- Lies between a robot's forearm and the long cover on its side, behind which a belt or moving leads run.
- Datum: the middle of the cover, x along the forearm.
- The forearm's face has round ends of R47 about x = ±193. At one end a recess of Ø81 is sunk concentric with the round end, so only a narrow land is left.
- The cover is R46 at its ends, with a rim 4 mm wide and a boss of R7.5 at each screw.
- M4 screws at x = −167, 0 and 167, y = ±41.5.
- Gap when tightened: 0.8 mm.
- Must stop splash, dust and oil.
- 400 a year, two per robot.

The narrow land at the recess settles the width. It runs from R40.5 to R47, so the gasket is a band from R41 to R46, 5 mm wide, which still covers the cover's 4 mm rim. Overall it measures 478 × 92 mm.

The screws stand close to the inner edge. Ears of R6 reach inward there and leave 3.75 mm of rubber inside each Ø4.5 hole. Outside it 2.25 mm remains.

It is nitrile sheet, for the oil, 1 mm thick and squeezed to 0.8. The outline is the same from both faces and both ends, so one shape fits either side of the forearm. With 400 a year of one long contour, a steel-rule die is worth having.

CAD program (build123d, mm):

```python
"""Side gasket."""

import math
from build123d import *

GASKET = 1
CLEAR = {3: 3.4, 4: 4.5, 5: 5.5, 6: 6.6, 8: 9, 10: 11, 16: 18}


def grid(us, vs):
    return [(u, v) for u in us for v in vs]


def both(size):
    return -size, size


COVER_WALL = 4
FORE_SPAN = 386
SIDE_COVER_R = 46
SIDE_SPOTS = grid((-167, 0, 167), both(41.5))
SIDE_NOTCHES = [(spot, math.copysign(90, spot[1])) for spot in SIDE_SPOTS]


def stadium(inset=0):
    with BuildSketch() as outline:
        SlotCenterToCenter(FORE_SPAN, 2 * (SIDE_COVER_R - inset))
    return outline.sketch


outline = stadium()
inside = stadium(COVER_WALL + 1)
places = SIDE_NOTCHES

with BuildPart() as gasket:
    with BuildSketch():
        add(inside)
        for spot, angle in places:
            with Locations(Pos(*spot) * Rot(0, 0, angle) * Pos(5, 0)):
                SlotCenterToCenter(10, 12, mode=Mode.SUBTRACT)
    window = extrude(amount=GASKET, mode=Mode.PRIVATE)
    extrude(outline, amount=GASKET, dir=(0, 0, 1))
    add(window, mode=Mode.SUBTRACT)
    with Locations(*[spot for spot, _ in places]):
        Hole(CLEAR[4] / 2)

result = gasket.part
```
